At each end of a slide's carriage a ring has to pass thrust from a floating magnet cartridge to a circlip, and close the groove of the cartridge's O-ring. It sits in a 40 mm bore. Measured from the carriage's middle, the cartridge ends at 31.9 mm, the O-ring needs its side wall at 32.1 mm, and the circlip's face is at 35.1 mm, touching from about 36 mm diameter outward. The cartridge is 35 mm across, and a 30 mm wiper in its end must not creep out. A 23.8 mm tube passes through the middle and can stand 0.5 mm off centre. Thrust peaks at 300 N. Yearly quantity: 2,000.

The space between O-ring and circlip makes it 3 mm thick. Shear where the circlip takes over is only 300 / (π x 36 x 3) = 0.9 MPa, so aluminium 6061-T6 is ample and quick to turn.

The outside is 39.8 mm, 0.1 mm clear all round. The bore can be chosen between tube and wiper. At 26 mm it overlaps the wiper by 2 mm all round and clears a centred tube by 1.1 mm, so the tube stays free when it stands 0.5 mm off centre.

One outer edge has a 0.3 mm chamfer to lead the ring into the bore. The other stays square and gives the circlip its full face. It is turned from tube in one chucking, which keeps both faces parallel, and tumbled to protect the O-ring.

The model, in FreeCAD:

```python
"""Spacer. z = 0 lies on the circlip's face, 35.1 mm from the carriage's middle; +z points to the cartridge."""

import FreeCAD as App
import Part
from FreeCAD import Vector

BREAK = 0.3  # broken edge
GLAND_D = 40
SPACER_D, SPACER_BORE, SPACER_T = GLAND_D - 0.2, 26, 3


def rims(piece, d, *heights):
    """The round edges of diameter d at those heights."""
    return [e for e in piece.Edges if isinstance(e.Curve, Part.Circle) and abs(2 * e.Curve.Radius - d) < 1e-4 and any(abs(e.Curve.Center.z - z) < 1e-4 for z in heights)]


spacer = Part.makeCylinder(SPACER_D / 2, SPACER_T).cut(Part.makeCylinder(SPACER_BORE / 2, SPACER_T))
spacer = spacer.makeChamfer(BREAK, rims(spacer, SPACER_D, SPACER_T))

result = spacer
Part.show(result)
```
